- Inside a box's hinged lid, this piece runs along the front or the back rail. It guides the lid onto the body and makes the rim's gap a stepped one, to slow the loss of vapour.
- Lid and body both measure 444 x 298 mm inside, with flush inner faces. Zero height is the rim where they meet.
- The lid's panel lies 23 mm above the rim.
- Similar pieces along the lid's short rails meet this one at the corners, at 45 degrees.
- The hinge axis is at rim height, 12.7 mm behind the back wall's inner face and 310.7 mm behind the front wall's.
- The lid should be centred within about 0.5 mm, and must not jam when the wood swells.
- Load: light guiding by hand, once a day. Air at about 60% humidity, next to stored herb.
- 3,000 a year, two per box.

Cedar suits the herb and moves with the lid, so I saw the lip from 6 mm strip and glue it to the rail. It fills the 23 mm up to the panel and reaches 4 mm below the rim.

Only that lower part enters the body, and its outer face is set back 0.3 mm. At the front, the corner swings on a radius of 310.4 mm. Being 4 mm below the axis, it moves outward by 4² / (2 x 310.4) = 0.03 mm as the lid opens, well within the play. At the back it moves away from the wall.

Both lower edges are rounded to 2 mm with a stock cutter, so the lid finds its place. The ends are mitred at 45 degrees. At 443.7 mm over the points, the lip drops between the side rails with 0.3 mm to spare.

The model, in CadQuery:

```python
"""Long lip."""

import cadquery as cq

WIDTH = 466
HEIGHT = 106
WALL = 11
RIM = 80                                    # where body and lid meet
FIT = 0.3
PLY = 3
LIP, LIP_PROUD, LIP_PLAY, LIP_R = 6, 4, 0.3, 2
INNER_W = WIDTH - 2 * WALL
LONG_LIP = INNER_W - FIT

length = LONG_LIP
top = HEIGHT - PLY - RIM

lip = (
    cq.Workplane("YZ")
    .polyline([
        (0, 0),
        (LIP_PLAY, 0),
        (LIP_PLAY, -LIP_PROUD),
        (LIP, -LIP_PROUD),
        (LIP, top),
        (0, top),
    ])
    .close()
    .extrude(length / 2, both=True)
    .faces("<Z")
    .edges("|X")
    .fillet(LIP_R)
)

# plan view with both ends mitred at 45 degrees
mitred = (
    cq.Workplane("XY", origin=(0, 0, -LIP_PROUD))
    .polyline([
        (-length / 2, 0),
        (length / 2, 0),
        (length / 2 - LIP, LIP),
        (-length / 2 + LIP, LIP),
    ])
    .close()
    .extrude(LIP_PROUD + top)
)

result = lip.intersect(mitred)
```
